- Cushion between a child's thigh and the screws that hold a webbing loop to a drive cover.
- It is sewn to the loop's inside. The webbing is 38 mm wide and lies flat there over a length of 48 mm, before it curves round the thigh.
- Taking the middle of that flat as datum, two screws sit 12 mm either side along the webbing. Each has a washer 12 mm across; head and washer together stand 3.2 mm high.
- The strap is pulled snug, over clothes or bare skin, for sessions of up to an hour.
- 300 a year.

The child must never feel a screw head, so the pad has to stand higher than the 3.2 mm of head and washer even when the strap presses on it. Cloth-faced foam 6 mm thick leaves 2.8 mm to spare until the strap presses on it. A snug pull of some 20 N at each end of the flat puts at most 40 N on the pad's 1,540 mm², or 26 kPa. Soft upholstery foam would go nearly flat under that, so the pad takes a closed-cell polyethylene foam that needs at least 40 kPa to be squeezed by a quarter. At least 4.5 mm then stay, 1.3 mm above the heads. The cloth gives a face that stitches hold in and skin can bear.

Thickness alone doesn't keep the heads from the child: soft flesh can bulge more than 1.3 mm into an open hole 13 mm wide. So an uncut flap of the same cloth-faced foam, 3 mm thick and 48 × 38 mm, covers both holes on the thigh's side, and makes the whole 9 mm thick. It is sewn on along one long side and closed along the other with 10 mm hook-and-loop tape once the screws are in; the holes leave 12.5 mm of pad there for the tape. Should flesh press the flap down onto a head, foam and cloth still lie between them.

The pad fills the flat of the webbing, 48 × 38 mm, and stops where the loop begins to curve, so it doesn't buckle. Two 13 mm holes let the 12 mm washers sink in. They leave 11 mm of foam between them and 5.5 mm at the ends. The corners are rounded to 5 mm, so none curls up. A simple knife die cuts outline and holes in one stroke; a second one, with the outline alone, cuts the flap.

CAD program (build123d, mm):

```python
"""Loop pad. The heads of the thigh loop's screws lie sunk in it, under a flap."""

from build123d import *

UP = (0, 0, 1)
DOWN = (0, 0, -1)
ON_BASE = (Align.CENTER, Align.CENTER, Align.MIN)
CUFF_PAD = 6
FLAP = 3
THIGH_LOOP = (104, 132, 42, 38)
THIGH_LOOP_SCREW = 12


def holes(points, d, depth, way=DOWN):
    """Round holes that start at the points and run along way."""
    with Locations(*[Plane(p, z_dir=way) for p in points]):
        Cylinder(d / 2, depth, align=ON_BASE, mode=Mode.SUBTRACT)


with BuildPart() as pad:
    with BuildSketch() as shape:
        RectangleRounded(THIGH_LOOP[3], THIGH_LOOP[1] - 2 * THIGH_LOOP[2], 5)
    extrude(amount=CUFF_PAD)
    holes([(0, way * THIGH_LOOP_SCREW, 0) for way in (-1, 1)], 13, CUFF_PAD, UP)
    extrude(shape.sketch, FLAP, dir=DOWN)  # the flap, a separate layer on the thigh's side, drawn closed; its seam and tape are left out

result = pad.part
```
